The soft TPU cover of a racing quadcopter is bolted down at its front feet, and TPU can't hold a screw thread. This part gives each foot a thread that lasts.

It is moulded into a foot 9.2 mm across and 7.8 mm high, flush with the underside. An M3 x 0.5 bolt enters 4.4 mm from below, and the part then seats on the crown of a lock nut, 5.4 mm across. During moulding a pin locates it through its bore, and another pin shuts flat against its top, so no plastic may reach the thread. Leave at least 1.5 mm of TPU round it and above it.

In a crash the cover pulls upward and twists; the part must neither come out nor turn. Weight counts. Make 6,000 a year.

Light, threaded and round means turned aluminium, here 6061-T6. A diameter of 6 mm leaves 1.6 mm of TPU round it, and a length of 6 mm leaves 1.8 mm above. The M3 thread runs right through, so the bolt's 4.4 mm has 1.6 mm to spare and the moulding pin can pass.

Against pulling out, the outside has a waist of 4.6 mm diameter from 1 to 4 mm above the base. TPU fills it to a depth of 0.7 mm and catches under the upper land when the cover is pulled up. The wall at the waist is still 0.8 mm outside the thread. Against turning, the two full-diameter lands are knurled.

The top is plain and flat, with no chamfer, so the mould's pin seals on it. The base is equally flat and seats on the nut.

CAD program (build123d, mm):

```python
"""Front standoff. Tapped through; the front inner arm bolt screws into it from below."""

from build123d import *

M3 = 3
FRONT_STANDOFF_D, FRONT_STANDOFF_L = 6, 6  # moulded into the canopy's foot
FRONT_WAIST_D = 4.6  # the TPU that fills the waist keys it against pulling out
FRONT_WAIST_Z = (1, 4)


def spool():
    """Outside of the front standoff: a waist between two lands. They are drawn smooth; the knurl is added in turning."""
    low, high = FRONT_WAIST_Z
    with BuildPart(mode=Mode.PRIVATE) as blank:
        with BuildSketch(Plane.XZ):
            Rectangle(FRONT_STANDOFF_D / 2, FRONT_STANDOFF_L, align=Align.MIN)
            with Locations((FRONT_WAIST_D / 2, low)):
                Rectangle(FRONT_STANDOFF_D, high - low, align=Align.MIN, mode=Mode.SUBTRACT)
        revolve(axis=Axis.Z)
    return blank.part


with BuildPart() as post:
    add(spool())
    Hole(M3 / 2)

result = post.part
```
